A plush toy for children from three years needs glossy black eyes that can't be pulled off.
- It shows as a smooth dome, 11 to 14 mm across, with no sharp edge against the plush.
- It passes through a 4.4 mm hole in the plush, which is 0.6 mm thick when pressed; folds and seams can bring that to 2 mm.
- Behind the plush a locking washer is pushed on by hand. Its four sprung fingers grip 6 mm behind its front face, with hooks that close to 3.64 mm and 1 mm gaps between them.
- The eye withstands a pull of 70 N straight out.
- Two go into each toy, 600,000 a year.

Dome and stem are one piece, so no joint can fail in the pull test. The dome is 12.3 mm across and 5 high, in black ABS that takes its gloss from a polished cavity. It is hollowed 3 mm deep round the stem, against sink marks in the face, and leaves a flat rim 1.1 mm wide on the plush. The rim's outer edge is rounded to 0.3 mm, since a bare corner there would be 77° and miss the need for no sharp edge.

The stem is 4.4 mm thick with grooves of 3.6. Four ridges at 0.8 mm pitch have square shoulders toward the dome and slopes toward the tip, so the washer slides on and can't slide back. At 0.6 mm of plush it catches the second ridge; the third and fourth take plush up to 2.2 mm thick.

The fingers bear on about 3.3 mm² of a ridge, so 70 N gives 21 MPa there, and 7 MPa of tension in the groove. Two slides in the injection mould form the ridges.

The model, in FreeCAD:

```python
"""Eye."""

import math

import FreeCAD as App
import Part
from FreeCAD import Vector

PLUSH = 0.6
EYE_D = 12.5  # to the rim's corner; with that rounded, the dome is 12.3 across
EYE_H = 5
RIM_R = 0.3  # no sharp edge against the plush
STEM_D, STEM_L, GROOVE_D = 4.4, 10, 3.6  # safety stems: 70 N bears with 21 MPa on a ridge
RIDGES, RIDGE_PITCH = 4, 0.8  # the washer catches on the second, and the third and fourth take up plush to 2.2 thick; the first lies too near the dome to catch
WASHER_T = 2
FINGER_L = 4


def stem(root):
    """A safety stem from its root inside the eye, with a row of ridges."""
    outer, groove = STEM_D / 2, GROOVE_D / 2
    catches = [-PLUSH - WASHER_T - FINGER_L - 0.05 - (k - 1) * RIDGE_PITCH for k in range(RIDGES)]
    ridges = [corner for z in catches for corner in ((outer, z + RIDGE_PITCH - 0.15), (groove, z), (outer, z))]
    corners = [(0, root), (outer, root), *ridges, (outer, catches[-1] - 0.3), (groove - 0.2, -STEM_L), (0, -STEM_L), (0, root)]
    profile = Part.Face(Part.makePolygon([Vector(x, 0, z) for x, z in corners]))
    return profile.revolve(Vector(0, 0, 0), Vector(0, 0, 1), 360)


ball = (EYE_D**2 / 4 + EYE_H**2) / (2 * EYE_H)
ball_z = EYE_H - ball

# the rim's rounding touches the flat underside and the dome
rim_x = math.sqrt((ball - RIM_R) ** 2 - (RIM_R - ball_z) ** 2)
scale = ball / (ball - RIM_R)
rim_low = Vector(rim_x, 0, 0)
rim_high = Vector(rim_x * scale, 0, ball_z + (RIM_R - ball_z) * scale)
top = Vector(0, 0, EYE_H)
dome_mid = Vector(ball * math.sqrt(0.5), 0, ball_z + ball * math.sqrt(0.5))

underside = Part.makePolygon([
    top,
    Vector(0, 0, 3),
    Vector(STEM_D / 2 + 1.1, 0, 3),
    Vector(EYE_D / 2 - 1.5, 0, 0),
    rim_low,
])
rim = Part.Arc(rim_low, Vector(rim_x + RIM_R, 0, RIM_R), rim_high).toShape()
dome = Part.Arc(rim_high, dome_mid, top).toShape()
profile = Part.Face(Part.Wire(underside.Edges + [rim, dome]))
eye = profile.revolve(Vector(0, 0, 0), Vector(0, 0, 1), 360)

result = eye.fuse(stem(3.4)).removeSplitter()
Part.show(result)
```
